Wanted: the visible housing that joins a reading lamp's dome to its arm and hides the lamp holder. 2,000 a year, in aged brass tone. Datum: outer face of the arm end, z = 0, z towards the dome.

- At z = 0 a 14 mm tube enters on the axis, with a wire inside.
- A stiffening disc, 32 mm across and 5 mm thick, lies flat against the inside of that end.
- The porcelain holder is 37 mm across and 40 mm long. Its back stands 22 mm beyond the disc, and it is pushed in from the dome side.
- The dome has a 44.25 mm hole for this part. Its sheet crosses the part at a slant, from z = 41 on the lower side to z = 61 on the upper.
- The filament bulb is rated 60 W.
- A hand can load the dome with 40 N, 222 mm from the datum.

A deep, thin cup in this number is a spinning job. I use C260 brass, 1.5 mm thick, spun in stages with annealing between them.

The straight part is 44 mm outside, to braze into the dome's hole. It is 41 mm inside, 2 mm clear of the holder all round. With 63 mm of length it passes right through the slanting sheet, even on the upper side. The hand's 9 N·m gives only about 4 MPa in this section.

The closed end has a 14.25 mm hole for the tube and stays flat out to just over 16 mm radius, so that the disc beds on it. From there the cup swells to a bead about 45 mm across, followed by three shallow ribs. They are rolled onto a split mandrel, as a solid one could not be drawn out. The last hollow lies at z = 26.5, behind the holder's back at 28.5.

The model, in CadQuery:

```python
"""Neck. A ribbed cup, its closed end on z = 0."""

import cadquery as cq

SOCKET_BORE = 14.25
NECK_D, NECK_FLAT_D, BEAD_D, BEAD_Z = 44, 36, 47, 7
RIBS, RIB_Z, RIB_PITCH, RIB_DEPTH, RIB_R, RIB_TAPER = 3, 12.5, 7, 2, 3, 0.3
NECK_T = 1.5
NECK_L = 63


def neck_line():
    r = NECK_D / 2 - NECK_T
    ribs = [(r - RIB_DEPTH * (1 - k % 2) - RIB_TAPER * (2 * RIBS - 1 - k), RIB_Z + k * RIB_PITCH / 2) for k in range(2 * RIBS)]
    # the cavity runs past the bore and the rim, which are trimmed afterwards
    start, top = SOCKET_BORE / 4, NECK_L + NECK_T
    points = [(start, NECK_T), (NECK_FLAT_D / 2, NECK_T), (BEAD_D / 2 - NECK_T, BEAD_Z), *ribs, (r, top), (start, top)]
    line = cq.Wire.makePolygon([cq.Vector(x, 0, z) for x, z in points], close=True)
    bends = [v for v in line.Vertices() if v.X > start + 0.01 and v.Z < NECK_L]
    return line.fillet2D(RIB_R, bends)


line = neck_line()
thickness = NECK_T

wall = (
    cq.Workplane("XZ")
    .newObject([line.offset2D(thickness)[0], line])
    .toPending()
    .revolve(360, (0, 0, 0), (0, 1, 0))
)

# trim to the socket bore and the neck length
envelope = cq.Workplane("XY").circle(BEAD_D).circle(SOCKET_BORE / 2).extrude(NECK_L)

result = wall.intersect(envelope)
```
